- Purpose: the straight middle of a robot's upper arm, between two flared end pieces.
- End pieces: cast aluminium; each has a spigot 90.9 mm across and 40 mm long, with a 6 mm wall, behind a shoulder 100 mm across. The shoulders are 446 mm apart.
- Each spigot has eight radial M5 threads, 10 mm from its shoulder, the first at 22.5° and then every 45°.
- A 16 mm wide band clamp for 100 mm goes round each end, centred over those threads, and must lie flat.
- A 6 mm bundle of wires passes inside.
- Load: 841 N m at peak, in bending, reversing with every cycle.
- Its weight is carried by the shoulder joint, so every gram costs payload.
- Dry hall, visible from all sides. 200 a year.

Bending in any direction and a wire way inside ask for a round tube. I use 6061-T6, 100 mm outside with a 5 mm wall, sawn to 446 mm and turned at the ends. It weighs about 1.8 kg.

Each end is bored to 91 mm for 41 mm. That trues the seat and leaves 0.05 mm all round for adhesive, with 1 mm spare beyond the spigot. The wall there is still 4.5 mm.

The weakest section runs through the screw holes. The plain seat has a modulus of 30,900 mm³, and the eight countersunk holes take about a fifth of it. 841 N m then gives about 35 MPa, if the tube carries it alone and the holes' edges are left out. At the edge of a countersunk hole the stress rises to about four times the plain seat's 27 MPa. That would be 109 MPa, and 6061-T6 bears only about 95 MPa in lasting reversal. But the bonded spigot is about as stiff as the tube and takes half of the moment there. That leaves about 55 MPa at the edges, low enough for a reversing load as long as the adhesive holds.

The screws are countersunk, with their heads 0.4 mm below the surface, so the band clamps lie flat over them. They also hold the joint while the adhesive cures.

The model, in OpenSCAD:

```openscad
// Upper arm tube.

$fn = 96;

LEAD = 0.5;
d = 100;
wall = 5;
seat = 91;
length = 446;
m = 5;
count = 8;
TUBE_SPIGOT = 40;
TUBE_SCREW_AT = 10;
CLEARANCE = 5.5;
SINK = 2.24;  // ISO 10642 head in diameters, and how far it lies under the face
SUNK = 0.4;
eps = 0.5;

// Places children on a pitch circle; they straddle the x axis and point at the z axis from the diameter d.
module radial(d, count, z) {
    for (k = [0 : count - 1])
        rotate([0, 0, (k + 0.5) * 360 / count])
            translate([d / 2, 0, z])
                rotate([0, -90, 0])
                    children();
}

// The room of a hole from z = 0 upward.
module countersunk(m, depth) {
    sink = SINK * m + 2 * SUNK;
    rotate_extrude()
        polygon([
            [0, -eps],
            [sink / 2 + eps, -eps],
            [CLEARANCE / 2, (sink - CLEARANCE) / 2],
            [CLEARANCE / 2, depth],
            [0, depth]
        ]);
}

module link_tube() {
    bore = d - 2 * wall;
    depth = TUBE_SPIGOT + 1;
    rotate_extrude($fn = 360)
        polygon([
            [seat / 2 + LEAD, 0],
            [d / 2, 0],
            [d / 2, length],
            [seat / 2 + LEAD, length],
            [seat / 2, length - LEAD],
            [seat / 2, length - depth],
            [bore / 2, length - depth - 1],
            [bore / 2, depth + 1],
            [seat / 2, depth],
            [seat / 2, LEAD]
        ]);
}

module link_tube_holes() {
    for (z = [TUBE_SCREW_AT, length - TUBE_SCREW_AT])
        radial(d, count, z)
            countersunk(m, wall + 1);
}

difference() {
    link_tube();
    link_tube_holes();
}
```
